- Centres a welding head's bracket on a robot's tool flange, so that the head returns to its place after a change.
- Datum: the face where bracket and flange meet.
- Flange side: a recess to ISO 9409-1, Ø31.5 H7 and 6 mm deep. The bracket is often put on and taken off here.
- Bracket side: 15.88 mm aluminium plate with a reamed bore of 19.98 mm. The spigot stays in it for good.
- Four M6 screws carry the load; a separate dowel sets the angle.
- Indoors, handled by hand.
- 400 pieces a year.

One side stays and the other comes apart, so the two diameters get different fits. The shank is 20.02 mm, 0.04 mm over the bracket's bore, and is pressed in. The collar is 31.48 mm and slides into the flange's recess.

C45 steel stands up to repeated fitting, where a rim of the bracket's own aluminium would wear. Both diameters are turned, which keeps them true to each other, and the part is blackened.

The collar is 5 mm high for a recess of 6 mm. The bracket therefore always bears on the flange's face and never on the spigot. The shank is 12 mm long and stays inside the 15.88 mm plate. Half-millimetre bevels on shank and collar lead them in. A 12 mm bore runs through.

CAD program (CadQuery, mm):

```python
"""Centring spigot."""

import cadquery as cq

LEAD_IN = 0.5
PRESS = 0.02  # by which the shank is over its nominal diameter, and the collar under
TOOL_PILOT = (31.5, 6)
CENTRING = (20, 12, 5, 12)

CENTRING_SHANK, CENTRING_COLLAR = (CENTRING[0] + PRESS) / 2, (TOOL_PILOT[0] - PRESS) / 2
CENTRING_OUTSIDE = [
    (CENTRING_SHANK - LEAD_IN, CENTRING[1]),
    (CENTRING_SHANK, CENTRING[1] - LEAD_IN),
    (CENTRING_SHANK, 0),
    (CENTRING_COLLAR, 0),
    (CENTRING_COLLAR, LEAD_IN - CENTRING[2]),
    (CENTRING_COLLAR - LEAD_IN, -CENTRING[2]),
]
CENTRING_INSIDE = [(CENTRING[3] / 2, CENTRING[1]), (CENTRING[3] / 2, -CENTRING[2])]

result = (
    cq.Workplane("XZ")
    .polyline(CENTRING_OUTSIDE + CENTRING_INSIDE[::-1])
    .close()
    .revolve(360, (0, 0, 0), (0, 1, 0))
)
```
